- Upper slide of a wafer stage. It carries the chuck's rotary mount and travels 76.2 mm either way along y.
- Datum: its upper mounting plane, under the chuck's axis; x right, y back, z up.
- It runs over a way 118 mm wide, centred on x 0. On each side come a 2 mm ball gap and a rail 10 mm wide, which hangs from this part between z -12 and -6. Ball centres at z -9.25.
- The rails run from y -86 to 98; end plates and their screws add 3 mm. One rail must be adjustable for preload.
- On top: the chuck's pedestal, x -26 to 59, y -89 to 30; a spring anchor at x 68; the drive nut's arm, from the left as far as x -64, y 10 to 24; two clips for the chuck's hose and lead, with M3 screws at x 42, y 86 and x 73.5, y 50. One M2.5 screw sits in the front face at x -73, z -3.5.
- Fixed neighbours: screw housing at x -83, hose duct at x 78.
- Load: chuck and mount with their payload, about 35 N. The screw pushes at x -116 with 20 N, an estimated 130 N at an obstacle.
- 60 pieces a year.

Hardened rails take the ball contact, so the table itself is a plain aluminium block, milled with its rail channel and outline in one set-up.

It is 154 mm wide, which fits between housing and duct with 6 and 1 mm to spare. At the rear it ends at y 101, level with the screw heads on the rails' end plates.

The channel measures 142.2 mm for 142 mm of way, gaps and rails. The left lip locates one rail. Four M3 set screws through the right lip press the other onto the balls, level with the ball centres so that it does not tip. That rail's M3 screws have 4 mm holes and can follow the adjustment. The preload is set before the duct, the chuck's mount and the spring anchor are fitted: the duct leaves no room for a key at the set screws, the anchor covers the rail's screw at y -32, and an arm of the mount lies 5 mm above the one at y 6. All three come off for a later adjustment.

Above the channel the plate is 6 mm thick. This gives the pedestal's M4 screws 5.5 mm of thread. A strip as long as the pedestal, 119 mm, sags little under this load: 35 x 134³ / (48 x 70,000 x 2,142) = 0.012 mm.

The part in build123d (millimetres):

```python
"""Y table."""

from math import cos, radians, sin
from build123d import *

DOWN = (0, 0, -1)
LEFT = (-1, 0, 0)
BACK = (0, 1, 0)
SIDES = (-1, 1)
PITCH = {2: 0.4, 2.5: 0.45, 3: 0.5, 4: 0.7, 5: 0.8, 6: 1, 8: 1.25}
CLEAR = {2: 2.4, 2.5: 2.9, 3: 3.4, 4: 4.5, 5: 5.5, 6: 6.6}
COUNTERBORE = {2: 4.1, 3: 6.2, 4: 7.6, 5: 9.5, 6: 11}


def polar(radius, angle):
    return radius * cos(radians(angle)), radius * sin(radians(angle))


def both(half):
    return -half, half


TRAVEL = 152.4
STAGE_Y = 13
WAY_T, WAY_GAP, WAY_LIFT = 6, 2, 0.5  # way thickness, gap to the rail, rail's height above the way's seat
BALL_Z = 3.25
Y_WAY_W = 118
Y_WAY_Y = 6
RAIL_W = 10
RAIL_HOLE = 6
RAIL_SCREWS, RAIL_SINK = (-76, -38, 0, 38, 76), 3.1
RAIL_FLOAT = (4, 7)
PRELOAD_SCREWS = (-57, -19, 19, 57)  # they push the adjustable rail onto the balls before it is clamped
LIP_W, LIP_GAP, PLATE_T = 6, 0.2, 6
AXIS_H = WAY_LIFT + WAY_T + PLATE_T
TABLE_HALF, TABLE_Y = Y_WAY_W / 2 + WAY_GAP + RAIL_W + LIP_W, (-105, 101)
TABLE_SCREW = (-73, -3.5)
Y_DRIVE_AT = (-116, -90, 25)
HOUSING_L = 198
FAR_WALL = 8
NUT_L = 14
NUT_GAP = 2
HALF_NUT_L = 8
NUT_SET = NUT_L + NUT_GAP + HALF_NUT_L
CHANNEL = (FAR_WALL - HOUSING_L, FAR_WALL - HOUSING_L + TRAVEL + NUT_SET)
Y_NUT_SCREWS = [(48, 3.5), (48, 10.5)]
CLIP_REACH = 8
TABLE_CLIPS = [(42, 94, 180), (81.5, 50, 90)]
PEDESTAL_SCREWS = [(45, 24), (45, -24), (-20, 24), (-20, -24)]
SPRING_ARM = 68
ANCHOR_SCREWS = [(0, y) for y in (-25, -18)]
CUT = Mode.SUBTRACT
STANDING = (Align.CENTER, Align.CENTER, Align.MIN)


def block(x, y, z, mode=Mode.ADD):
    with Locations((min(x), min(y), min(z))):
        Box(*(abs(b - a) for a, b in (x, y, z)), align=Align.MIN, mode=mode)


def aim(point, way, across=None):
    """A place whose z points that way."""
    return Plane(point, x_dir=across, z_dir=way).location


def drilled(points, way, *steps):
    """Holes that enter at the points and run that way, in (diameter, depth) steps."""
    with Locations(*[aim(p, way) for p in points]):
        for d, depth in steps:
            Cylinder(d / 2, depth, align=STANDING, mode=CUT)


def tapped(points, way, d, depth, through=False):
    drilled(points, way, (d, depth), *([] if through else [(d - PITCH[d], depth + 2 * PITCH[d])]))


def clearance(points, way, d, depth, sink=0):
    drilled(points, way, (CLEAR[d], depth), *([(COUNTERBORE[d], sink)] if sink else []))


def at_y(y, points):
    return [(x, y, z) for x, z in points]


def at_z(z, points):
    return [(x, y, z) for x, y in points]


def shifted(points, by):
    return [(u + by[0], v + by[1]) for u, v in points]


def quarter_turned(points):
    return [(-v, u) for u, v in points]


def clip_screws(clips):
    return [(x + polar(CLIP_REACH, turn + 90)[0], y + polar(CLIP_REACH, turn + 90)[1]) for x, y, turn in clips]


def rail_screws(way_width):
    return [(u, s * (way_width / 2 + WAY_GAP + RAIL_HOLE)) for s in SIDES for u in RAIL_SCREWS]


def rail_seats(top, holes):
    """Flat seats for the rails' screws; those of the adjustable rail are oversize."""
    count, (hole, counterbore) = len(RAIL_SCREWS), RAIL_FLOAT
    clearance(at_z(top, holes[:count]), DOWN, 3, PLATE_T, sink=RAIL_SINK)
    drilled(at_z(top, holes[count:]), DOWN, (hole, PLATE_T), (counterbore, RAIL_SINK))


Y_NUT_AT = CHANNEL[0] + TRAVEL / 2 - STAGE_Y
TABLE_NUT_SCREWS = [(Y_DRIVE_AT[0] + x, Y_DRIVE_AT[1] - Y_NUT_AT - z - STAGE_Y) for x, z in Y_NUT_SCREWS]
Y_RAIL_SCREWS = shifted(quarter_turned(rail_screws(Y_WAY_W)), (0, Y_WAY_Y))[::-1]

under = WAY_LIFT - AXIS_H
with BuildPart() as table:
    block(both(TABLE_HALF), TABLE_Y, (under, 0))
    block((LIP_W - TABLE_HALF, TABLE_HALF - LIP_W + LIP_GAP), TABLE_Y, (under, -PLATE_T), CUT)
    rail_seats(0, Y_RAIL_SCREWS)
    tapped(at_y(TABLE_Y[0], [TABLE_SCREW]), BACK, 2.5, 7)
    tapped([(TABLE_HALF, Y_WAY_Y + y, BALL_Z - AXIS_H) for y in PRELOAD_SCREWS], LEFT, 3, LIP_W, through=True)
    tapped(at_z(0, TABLE_NUT_SCREWS + clip_screws(TABLE_CLIPS) + shifted(ANCHOR_SCREWS, (SPRING_ARM, 0))), DOWN, 3, AXIS_H, through=True)
    tapped(at_z(0, PEDESTAL_SCREWS), DOWN, 4, PLATE_T, through=True)

result = table.part
```
